A 10 t transfer cart has two lengthwise H girders. This beam joins them and carries the deck plate between them.

- The girders are 200 mm deep. Their facing flange edges are 890 mm apart, with upright stiffeners flush with those edges. Both are of weldable steel.
- The beam's top must lie flush with the girders' tops, under a 7.94 mm deck. Nothing may hang below the girders.
- Two of the beams border a battery opening. There the stiffeners' centre line lies 33 mm outside the opening's edge, and the top must reach at least 30 mm inside that edge to support loose covers.
- Load: one foot of 24.5 kN at mid-span, plus a steady sagging moment of 7 kN m from wheels mounted outside the girders.
- Dry, dusty halls with uneven floors, on which the frame should be able to twist a little.
- Eight per cart, 320 a year.

The beam must fill a 200 mm depth, bridge 890 mm and offer a ledge, so a channel suits it. Its web carries the load and its upper leg is the ledge. A rolled 200 x 75 mm channel, UPN 200, is cut square to 890 mm and welded between the girders. Its web is 8.5 mm thick and its legs 11.5 mm on average; the program draws both as 9 mm. All eight can then be the same piece, with no holes or notches.

The foot gives 24.5 x 0.89/4 = 5.5 kN m if the ends are taken as free to turn. With the wheels' 7 kN m that makes 12.5 kN m. The section modulus is 168 cm³ as drawn, and 191 cm³ in the rolled channel, so the stress is 74 MPa at most, and S235 is enough.

At the opening, the leg reaches 75 mm from the web's back. Half the web and the 33 mm offset use up 37.5 mm, which leaves a ledge of 37.5 mm. Sawing stock channel needs no tooling, and an open section also lets the frame twist a little on an uneven floor.

CAD program (FreeCAD, mm):

```python
"""Cross member, drawn on end: its length runs along z and its height along x, both centred.
The web's back lies on y = 0, and the legs point to +y."""

import FreeCAD as App
import Part
from FreeCAD import Vector

BEAM_H, BEAM_LEG, BEAM_WALL = 200, 75, 9  # rolled channels, drawn with one thickness throughout, and without their taper and root radii
GIRDER_X = 520
FLANGE_W = 150
MEMBER_L = 2 * GIRDER_X - FLANGE_W


def channel_section(height, leg, wall, z):
    outer = height / 2
    inner = outer - wall
    points = [
        Vector(-outer, 0, z),
        Vector(outer, 0, z),
        Vector(outer, leg, z),
        Vector(inner, leg, z),
        Vector(inner, wall, z),
        Vector(-inner, wall, z),
        Vector(-inner, leg, z),
        Vector(-outer, leg, z),
    ]
    return Part.Face(Part.makePolygon(points + points[:1]))


def make_cross_member():
    section = channel_section(BEAM_H, BEAM_LEG, BEAM_WALL, -MEMBER_L / 2)
    return section.extrude(Vector(0, 0, MEMBER_L))


result = make_cross_member()
Part.show(result)
```
